- Floor of the electronics bay of a small racing quadcopter, and upper half of the clamp on its four arms, which lie beneath. 1,000 a year.
- Datum: midpoint of the motors; x across, y to the tail, in mm.
- M3 screws from below must find a thread here without a spanner on top: arms at (±23.5, ±36.5) and (±12, 36.5), boards at (±15.25, ±15.25). The board screws go on upward. The lowest board is 2 mm above this part.
- M3 screws pass through into parts on top at (±12, -36.5) and (±11, 57.75). An aerial clip is bolted at (-11, 49.5), or at its mirror place.
- Each arm lifts with 10 N, 76 mm outside its screw at x = ±23.5; its board screw lies 20 mm further in.
- A battery plug is clamped down on y = 54 to 62 with about 160 N.
- Damp grass; cheap sheet; the workshop can't extract conductive dust.

The dust limit and the price rule out carbon sheet, so this is phenolic laminate, 2 mm, routed together with all its holes.

Ten screws must find a thread without a spanner. Their holes are 4.2 mm, for M3 broaching nuts whose heads stand 1.5 mm high and so fit under the board. The other six holes are plain, 3.2 mm.

The outline follows the screws. Ears about 58 mm across cover the arm screws, the waist is 41 mm, and a tongue runs back to y = 62 under the plug. Each arm's moment becomes a pair of forces of 10 x 76 / 20 = 38 N between ear and board screw, so I leave that strip whole. The windows, 18 x 18 and 9 x 14 mm, lie on the centre line and save weight.

The tongue under the clamped plug is the place to watch in a test.

The model, in build123d:

```python
"""Deck."""

from build123d import *

PLATE_T = 2
M3_CLEAR = 3.2
STACK = 30.5  # the 30.5 mm square of flight controller stacks
CHEEK_T = 4.5
CAMERA_W = 28.5
CHEEK_MID = CAMERA_W / 2 - CHEEK_T / 2
EAR_BOLT, ROOT_BOLT, STACK_BOLT = (23.5, 36.5), (CHEEK_MID, 36.5), (STACK / 2, STACK / 2)
TAIL_BOLT = (11, 57.75)
CLIP_BOLT = (11, 49.5)
PRESS_NUT_HOLE = 4.2
DECK = [(33, -42.5, 6), (20.5, -20, 15), (20.5, 20, 15), (31.5, 41.5, 5), (12.5, 42.5, 4), (16, 62, 3)]
DECK_WINDOWS = [(0, 0, 18, 18), (0, 38, 9, 14)]  # x, y, width, length
ROTORS = [  # name, side in x, side in y, sense seen from above (1: anticlockwise), angle of a blade
    ("rear right", -1, 1, -1, 87), ("front right", -1, -1, 1, 20), ("rear left", 1, 1, 1, 91), ("front left", 1, -1, -1, 28)]


def pair(p):
    return [(-p[0], p[1]), (p[0], p[1])]


def four(p):
    return [(sx * p[0], sy * p[1]) for _, sx, sy, *_ in ROTORS]


def both_sides(half):
    return half + [(-x, y, r) for x, y, r in reversed(half)]


def outline(corners):
    """A face through corners (x, y, radius)."""
    if sum(a[0] * b[1] - a[1] * b[0] for a, b in zip(corners, corners[1:] + corners[:1])) < 0:
        corners = corners[::-1]
    with BuildSketch() as face:
        Polygon(*[c[:2] for c in corners], align=None)
        for x, y, r in corners:
            if r:
                fillet(face.vertices().sort_by_distance((x, y, 0))[0], r)
    return face.sketch


PRESS_NUTS = four(EAR_BOLT) + pair(ROOT_BOLT) + four(STACK_BOLT)

with BuildPart() as deck:
    with BuildSketch():
        add(outline(both_sides(DECK)))
        for x, y, w, length in DECK_WINDOWS:
            with Locations((x, y)):
                RectangleRounded(w, length, 3, mode=Mode.SUBTRACT)
        with Locations(*pair((ROOT_BOLT[0], -ROOT_BOLT[1])), *pair(TAIL_BOLT), *pair(CLIP_BOLT)):
            Circle(M3_CLEAR / 2, mode=Mode.SUBTRACT)
        with Locations(*PRESS_NUTS):
            Circle(PRESS_NUT_HOLE / 2, mode=Mode.SUBTRACT)
    extrude(amount=PLATE_T)

result = deck.part
```
